- The floor of a small charging dock: it closes the housing and carries two steel weights and the power socket.
- Datum: the dock's centre at floor level; z up, front toward -y.
- Housing: an oval, 89 mm wide and 95 long, with a 2 mm wall ending at z = 3. Three hollow pillars come down to z = 30 at (±18, -22) and (0, 9), each with a 4.4 mm spigot and a pilot for a 2 mm screw from below.
- Weights: 74 mm discs centred on (0, -4), from z = 7 to 13, with 8.5 mm holes at the pillars and at (0, 24), and screw holes at (±16, -2).
- USB-C socket: 11 mm wide, at the rear, underside at z = 3.2. Its screw ears are at (±9, 38.3), underside z = 6.6. Its lead rises through the weights' hole at (0, 24) and must not rub on steel.
- Two rubber feet, 40 x 12 x 1 mm with corners of 5 mm radius, at y = -35 and 26.
- 30,000 a year.

Everything that stands on this floor can be drawn straight up, so one ABS moulding does it all. The plate is 2.5 mm thick, from z = 0.5 to 3, and a low lip inside the housing's wall locates it.

Three hollow pillars rise to z = 30 and take the housing's spigots. The screw heads sit deep inside them, so 8 mm screws are long enough. The weights' holes drop over these pillars.

Two screw bosses and a plain post hold the weights at z = 7, on three points, so they can't rock. Two more bosses carry the socket's ears. Round the lead stands a chimney that reaches 1 mm above the steel. It is slotted on one side, so that the lead is laid in before the weights go on. But the slot, 3 mm wide, faces the socket and leaves the steel bare over its full height. A taut lead is drawn through it onto the lower edge of the weights' hole, where wires without a sleeve can rub through their insulation. So the socket's designer is asked for a heat-shrink sleeve on the lead, 25 mm long, over both its wires, from the socket to above the chimney. The sleeve then bears on the steel, and the wires don't. The lead must have it before this floor is made: without it, the lead can still rub on steel. With a 0.25 mm wall round two 0.8 mm wires it is 2.1 mm wide, and still passes the slot, which is 2.8 mm wide at its foot.

Underneath, two recesses 0.5 mm deep locate the feet and leave half their thickness proud.

The model, in FreeCAD:

```python
"""Dock base."""

import math
import FreeCAD as App
import Part
from FreeCAD import Vector

WALL = 2
DRAFT, PIN_DRAFT = 0.6, 1  # on ribs and pockets; on bosses and core pins
ROOT_R = 0.8
PLATE_T = 2
PILOT, CLEAR, BOSS_D = 1.6, 2.3, 4.4  # for 2 mm thread-forming screws
DOCK_FOOT, DOCK_TOP = (8, 0, 44.5, 47.5), (98.5, -23.5, 21.8, 21.6)
PAD_T = 1
BASE_Z = (0.5, 3)
DOCK_PILLARS, PILLAR_JOINT = ((-18, -22), (18, -22), (0, 9)), 30
WEIGHT_T = 3
WEIGHT_N = 2
WEIGHT_Y = -4
WEIGHT_Z = 7
WEIGHT_SCREWS, WEIGHT_LEAD = ((-16, -2), (16, -2)), (0, 24)
INLET_Y, INLET_Z, INLET_EAR = 47.3, 3.2, (9, 38.3)
PAD_Y, PAD_SIZE = (-35, 26), (40, 12)


def lean(height, draft=DRAFT):
    return height * math.tan(math.radians(draft))


def pad(at, size, z=0):
    """A rectangle at height z."""
    (x, y), (dx, dy) = at, (size[0] / 2, size[1] / 2)
    corners = [Vector(x + i * dx, y + j * dy, z) for i, j in ((-1, -1), (1, -1), (1, 1), (-1, 1))]
    return Part.makePolygon(corners + corners[:1])


def prism(wire, height):
    return Part.Face(wire).extrude(Vector(0, 0, height))


def block(at, size, root, tip):
    """A drafted rib, or the steel for a pocket, from height root to height tip; size holds at the root."""
    return Part.makeLoft([pad(at, size, root), pad(at, [v - 2 * lean(abs(tip - root)) for v in size], tip)], True, True)


def post(d, height, at):
    """A drafted boss or core pin that rises from the point at and is d across at its tip."""
    return Part.makeCone(d / 2 + lean(height, PIN_DRAFT), d / 2, height, at)


def pillar(d, height, at):
    """A post that bears load, with a rounded root."""
    root = d / 2 + lean(height, PIN_DRAFT)
    a = math.radians(PIN_DRAFT)
    centre = Vector(root + ROOT_R * (1 - math.sin(a)) / math.cos(a), 0, ROOT_R)
    start, middle, end = [
        centre + Vector(ROOT_R * math.cos(t), 0, ROOT_R * math.sin(t))
        for t in (1.5 * math.pi, 1.25 * math.pi + a / 2, math.pi + a)
    ]
    outline = Part.makePolygon([
        end,
        Vector(d / 2, 0, height),
        Vector(0, 0, height),
        Vector(0, 0, -0.5),
        Vector(root + 1, 0, -0.5),
        Vector(root + 1, 0, 0),
        start,
    ])
    profile = Part.Wire(outline.Edges + [Part.Arc(start, middle, end).toShape()])
    body = Part.Face(profile).revolve(Vector(0, 0, 0), Vector(0, 0, 1), 360)
    return body.translated(at)


def stub(d, height, at):
    """A drafted boss or core pin with its tip at the point at, pointing down."""
    return Part.makeCone(d / 2, d / 2 + lean(height, PIN_DRAFT), height, at)


def drill(d, height, at):
    return Part.makeCylinder(d / 2, height, at)


def screw_pillar(base, height, at):
    """A hollow pillar. Two meet at a spigot: the screw's head lies in one, and its thread bites in the other."""
    base = base.fuse(pillar(6.8, height, at))
    return base.cut([
        post(4.2, height + PLATE_T - 3.6, at - Vector(0, 0, PLATE_T)),
        drill(BOSS_D + 0.12, 1.6, at + Vector(0, 0, height - 1.6)),
        drill(CLEAR, 8, at + Vector(0, 0, height - 4)),
    ])


def dock_row(z):
    """y of the middle, half width and half length at that height."""
    t = max(z - DOCK_FOOT[0], 0) / (DOCK_TOP[0] - DOCK_FOOT[0])
    return [a + (b - a) * t for a, b in zip(DOCK_FOOT[1:], DOCK_TOP[1:])]


def dock_ring(z, inset=0.0):
    y, half_w, half_l = dock_row(z)
    y -= 0.05 * inset
    half_w -= inset
    half_l -= 1.05 * inset
    ring = Part.Ellipse(Vector(0, y + half_l, z), Vector(-half_w, y, z), Vector(0, y, z))
    return Part.Wire(ring.toShape())


INLET_BODY = (11, 13, 4.6)


def make_dock_base():
    low, high = BASE_Z
    base = Part.makeLoft([dock_ring(low, 0.9), dock_ring(high, 0.3)], True)
    # lip inside the housing
    lip = prism(dock_ring(high, WALL + 0.15), 2)
    lip = lip.cut(prism(dock_ring(high, WALL + 1.65), 2))
    lip = lip.cut(prism(pad((0, INLET_Y), (INLET_BODY[0] + 0.2, 14), high), 2))
    base = base.fuse(lip)
    for x, y in DOCK_PILLARS:
        base = screw_pillar(base, PILLAR_JOINT - low - PLATE_T, Vector(x, y, low + PLATE_T))
    ears = [(side * INLET_EAR[0], INLET_EAR[1]) for side in (-1, 1)]
    for spots, top in ((WEIGHT_SCREWS, WEIGHT_Z), (ears, INLET_Z + INLET_BODY[2] - 1.2)):
        base = base.fuse([post(BOSS_D + 0.2, top - high, Vector(x, y, high)) for x, y in spots])
        base = base.cut([drill(PILOT, top, Vector(x, y, low + 0.8)) for x, y in spots])
    base = base.fuse(post(3, WEIGHT_Z - high, Vector(0, WEIGHT_Y - 22, high)))
    chimney = WEIGHT_Z + WEIGHT_N * WEIGHT_T + 1 - high  # keeps the inlet's lead off the steel; at the slot, the lead needs a sleeve
    lead = Vector(*WEIGHT_LEAD, high)
    tube = post(WEIGHT_HOLE - 0.8, chimney, lead).cut(stub(5, chimney, lead))
    tube = tube.cut(block((0, WEIGHT_LEAD[1] + 3.5), (3, 4), high + chimney, high))
    base = base.fuse(tube)
    for y in PAD_Y:
        recess = prism(pad((0, y), [v + 0.4 for v in PAD_SIZE], low), PAD_T - low)
        corners = [e for e in recess.Edges if e.BoundBox.ZLength > 0.1]
        base = base.cut(recess.makeFillet(5.2, corners))
    return base.removeSplitter()


WEIGHT_HOLE = 8.5

result = make_dock_base()
Part.show(result)
```
